Insulating body of the plus half of a latching solar connector, 15 A, outdoors. Positions run forward from the shoulder that meets the mate's rim, in mm.

- Mate: mouth 9.7 x 5 deep; bore 8.1 x 23 deep with side flats 7.4 apart; beside it two hook passages, 5.8 to 7.9 off the axis and 6.4 high, with catch edges at 7.7.
- Seal to the mouth: O-ring 7 x 1.5.
- Contact: 5.4 tube from -19 to 16, pushed in from behind; its barbs spread to 7.9 and their roots end at 0.5. A sprung collar, 8.6 free and 4 long, ends at -12.1 and holds them.
- The mate's 4.0 pin enters; a finger must not reach the tube.
- Rear: 15 x 1.5 nut, seal plug 10.5 x 3.5, clamp ring with two lugs 2 wide.
- Latch holds 80 N; each hook frees under 15 N.
- V-0; 22 wide at most; 200,000 a year.

The latch settles the material. Each hook has to bend in by 0.7 mm. An arm 1.2 mm thick at its root and 6.1 mm high, loaded 8.2 mm out, strains 1.9% and needs under 8 N, which V-0 polycarbonate takes repeatedly. The roots are filleted by 0.5 mm.

The nose is 8.0 mm across and 22.5 mm long, with flats 7.3 mm apart. Its first 4.5 mm is stepped to 9.2 mm and grooved to 7.45 mm, which squeezes the O-ring by about a quarter. In front of the contact a 6.3 mm long lip with a 4.3 mm hole admits the pin and keeps a finger out.

It is injection moulded, parted along the axis, with a long core from behind and a short one in the nose. The rear bore only narrows on its way forward, so its core draws; the collar then adds the ledge for the barbs. Pockets core out the thick cheeks of the 18.8 mm wide grip.

The part in build123d (millimetres):

```python
"""Socket housing. y = 0 is the back of the grip, 12.5 mm behind the shoulder that the brief counts from; forward is +Y."""

from math import radians, tan
from build123d import *

DRAFT = 0.5
SLOPE = tan(radians(DRAFT))
PLAY, LEAD_IN = 0.1, 0.5
BODY_D, BODY_FLATS, SLEEVE_D = 18.8, 10, 12
COLLAR_L, WAIST, RIDGE, GRIP_L = 1, (6.4, 7.5), (7.4, 10.3), 12  # thumb grip, as (radius, y)
POCKET_X, POCKET_W, POCKET_WEB = 6.3, 1.8, 1.2
GRIP_POCKET = (4, 11)
THREAD_D = 15
SPIGOT_L = 11.5
SEAT_D, SEAT_L = 10, 3  # mouth that the cable seal plugs
BARB_ROOM_D, BARB_NECK_D, GUIDE_PLAY = 7.9, 6.5, 0.06
SHOULDER_Y, NOSE_D, NOSE_L, STEP_D, STEP_L = 12.5, 8, 22.5, 9.2, 4.5
NOSE_TIP_Y = SHOULDER_Y + NOSE_L
KEY_FLAT_X = 3.65  # a flat toward each arm: the nose enters only where the hooks meet their passages
LIP_L, ENTRY_D = 6.3, 4.3  # the lip keeps the live socket from a finger
ORING_Y = SHOULDER_Y + 2.7
GROOVE_D, GROOVE_W = 7.45, 1.9
ARM_X, ARM_ROOT, ARM_H, ARM_L, ARM_FILLET = 7.9, 1.2, 6.1, 10.5, 0.5
HOOK_Y, HOOK_H, HOOK_LAND, HOOK_T, HOOK_TIP = 8, 0.7, 0.4, 0.95, 0.4
LUG_W = 2
LUG_L = 0.8
SOCKET_D = 5.4
SOCKET_L = 35
BARB_Y = 7
BARB_L = 10
BARB_ROOT = 2.5
RETAINER_D = 8.5
RETAINER_L = 4
RETAINER_FIT = 0.08
STOP_Y = BARB_Y + BARB_L + BARB_ROOT + 2 * PLAY  # the step of the bore that the barbs' roots meet
SOCKET_Y = NOSE_TIP_Y - LIP_L - 2 * PLAY - SOCKET_L


def across(y):
    """The plane square to the axis at y, with X and Z as its own x and y; it faces -Y."""
    return Plane.XZ.offset(-y)


def turned(points):
    """A solid of revolution about Y through points (radius, y)."""
    with BuildPart() as solid:
        with BuildSketch():
            Polygon(*points, align=None)
        revolve(axis=Axis.Y)
    return solid.part


def pv_body(length, pockets):
    """The outside behind the shoulder: spigot, collar, thumb grip and cored cheeks."""
    r = BODY_D / 2
    with BuildPart() as body:
        with BuildSketch(across(COLLAR_L / 2)) as section:
            Rectangle(2 * BODY_D, BODY_FLATS)
            Circle(SLEEVE_D / 2)
            fillet([v for v in section.vertices() if abs(v.X) < SLEEVE_D / 2], 3)
        extrude(amount=COLLAR_L / 2 - length)
        with BuildSketch():
            with BuildLine():
                Polyline(WAIST, RIDGE, (SLEEVE_D / 2 - 0.4, GRIP_L), (0, GRIP_L), (0, -SPIGOT_L), (THREAD_D / 2 - 0.8, -SPIGOT_L),
                         (THREAD_D / 2, 0.8 - SPIGOT_L), (THREAD_D / 2, -2 * PLAY), (r + PLAY, 0), (r + PLAY, COLLAR_L))
                TangentArc(WAIST, (r + PLAY, COLLAR_L), tangent=(0, -1))
            make_face()
        revolve(axis=Axis.Y)
        Cylinder(r, 3 * length, rotation=(90, 0, 0), mode=Mode.INTERSECT)
        for side in (Plane.XY, Plane.XY.rotated((0, 180, 0))):
            with BuildSketch(side.offset(POCKET_WEB / 2)):
                for y0, y1 in pockets:
                    with Locations((-POCKET_X, (y0 + y1) / 2), (POCKET_X, (y0 + y1) / 2)):
                        Rectangle(POCKET_W, y1 - y0)
            extrude(amount=r, taper=-DRAFT, mode=Mode.SUBTRACT)
        with BuildSketch():  # notches for the claw ring's lugs
            with Locations((0, -SPIGOT_L)):
                Rectangle(LUG_W + 2 * PLAY, 2 * (LUG_L + PLAY))
        extrude(amount=r, both=True, taper=-DRAFT, mode=Mode.SUBTRACT)
    return body.part


def rear_bore(contact_y):
    """(radius, y) from the rear: seats of seal and retaining collar, then the room of the barbs"""
    seat_y, fit_r = contact_y + BARB_Y - PLAY, (RETAINER_D - RETAINER_FIT) / 2
    return [(0, -SPIGOT_L), (SEAT_D / 2 + 0.3, -SPIGOT_L), (SEAT_D / 2, 0.6 - SPIGOT_L), (SEAT_D / 2, SEAT_L - SPIGOT_L),
            (fit_r + 0.2, SEAT_L - SPIGOT_L), (fit_r, seat_y - RETAINER_L), (fit_r, seat_y),
            (BARB_ROOM_D / 2, seat_y), (BARB_NECK_D / 2, contact_y + STOP_Y)]


def socket_bore():
    """The rear bore and the guide of the socket, up to the nose's lip"""
    lip_y, stop_y, guide_r = NOSE_TIP_Y - LIP_L, SOCKET_Y + STOP_Y, SOCKET_D / 2 + GUIDE_PLAY
    return turned([*rear_bore(SOCKET_Y), (guide_r + (lip_y - stop_y) * SLOPE / 2, stop_y), (guide_r, lip_y), (0, lip_y)])


def socket_entry():
    tip, r = NOSE_TIP_Y, ENTRY_D / 2
    return turned([(0, tip - LIP_L), (r, tip - LIP_L), (r + LIP_L * SLOPE, tip - LEAD_IN), (r + LEAD_IN, tip), (0, tip)])


tip, step_y = NOSE_TIP_Y, SHOULDER_Y + STEP_L
groove = (ORING_Y - GROOVE_W / 2, ORING_Y + GROOVE_W / 2)
with BuildPart() as housing:
    add(pv_body(SHOULDER_Y, [GRIP_POCKET]))
    for side in (-1, 1):  # draft of the shoulder
        split(bisect_by=Plane((0, SHOULDER_Y, side * STEP_D / 4), z_dir=(0, -1, -side * 2 * SLOPE)))
    add(turned([(0, GRIP_L), (STEP_D / 2, GRIP_L), (STEP_D / 2, groove[0]), (GROOVE_D / 2, groove[0]), (GROOVE_D / 2, groove[1]),
                (STEP_D / 2, groove[1]), (STEP_D / 2, step_y), (NOSE_D / 2, step_y), (NOSE_D / 2, tip), (0, tip)]))
    fillet(housing.edges().sort_by(Axis.Y)[-1], 0.5)
    add([socket_bore(), socket_entry()], mode=Mode.SUBTRACT)
    with BuildSketch(across(step_y)):  # key flats
        Polygon((KEY_FLAT_X, 0), (KEY_FLAT_X - NOSE_D * SLOPE, -NOSE_D), (NOSE_D, 0), (KEY_FLAT_X - NOSE_D * SLOPE, NOSE_D), align=None)
        mirror(about=Plane.YZ)
    extrude(amount=-NOSE_L, mode=Mode.SUBTRACT)
    with BuildPart() as arms:
        with BuildSketch() as arm:
            with Locations((ARM_X, SHOULDER_Y)):
                Polygon((-ARM_ROOT, 0), (0, 0), (0, HOOK_Y), (HOOK_H, HOOK_Y), (HOOK_H, HOOK_Y + HOOK_LAND),
                        (-HOOK_TIP, ARM_L), (-2 * HOOK_TIP, ARM_L), (-HOOK_T, HOOK_Y), align=None)
            with Locations((ARM_X - ARM_ROOT / 2, SHOULDER_Y - ARM_FILLET / 2)):
                Rectangle(ARM_ROOT + 2 * ARM_FILLET + PLAY, ARM_FILLET)
            fillet(arm.vertices().group_by(Axis.Y)[1].sort_by(Axis.X)[1:3], ARM_FILLET)
        extrude(amount=ARM_H / 2)
        draft(arms.faces().filter_by(Axis.Z, reverse=True), Plane.XY, DRAFT)
        mirror(about=Plane.XY)
        mirror(about=Plane.YZ)

result = housing.part
```
